- Holds one half of the servo connector at a detachable wing joint. Each aircraft has two joints with two halves each, so 480 are needed a year.
- Datum: connector centre, on the back face of a 3 mm plywood rib.
- The rib has an opening of 30.4 x 8.4 mm.
- The connector body is 16 x 8 mm. Its two ears span 30 mm, are 1.1 mm thick, and have holes 23 mm apart for 2.2 mm self-tapping screws, 6.5 mm long.
- Connector and lead must come out from the front of the rib after the wing has been closed for good.
- Allow 20 N of push or pull as the joint is mated and parted.

The rib's opening lets the connector's ears through, so the ears need something behind the wood to land on. That is this plate: 38 x 14 mm and 1.2 thick, glued to the back of the rib. It overlaps the opening by 3.8 mm at each end and 2.8 at the sides, about 273 mm² of bond, so 20 N is under 0.1 MPa.

Its own window is 16.4 x 8.4 mm. The body and its lead pass, the ears do not.

A 1.2 mm plate holds no thread, so behind each ear stands a post 5.6 mm across, 6.5 deep overall, with a 1.8 mm pilot hole. After the ear, 5.4 mm of the screw is left to bite. The thin plate and tall posts print in PA12 powder in one go, and nylon takes self-tapping screws without inserts.

CAD program (build123d, mm):

```python
"""Plug seat. Bonded behind a rib (z = 0). A half of the wing's connector is screwed to it, and draws out through it with its lead."""

from build123d import *

SLOT_PLAY = 0.2
WING_PLUG = (16, 8)
PLUG_SCREWS = 23
PLUG_SEAT = (38, 14, 1.2)
HANGING = (Align.CENTER, Align.CENTER, Align.MAX)

with BuildPart() as part:
    with BuildSketch():
        RectangleRounded(*PLUG_SEAT[:2], 2)
        Rectangle(WING_PLUG[0] + 2 * SLOT_PLAY, WING_PLUG[1] + 2 * SLOT_PLAY, mode=Mode.SUBTRACT)
    extrude(amount=-PLUG_SEAT[2])
    with GridLocations(PLUG_SCREWS, 0, 2, 1):
        Cylinder(2.8, 6.5, align=HANGING)
        Cylinder(0.9, 6.5, align=HANGING, mode=Mode.SUBTRACT)

result = part.part
```
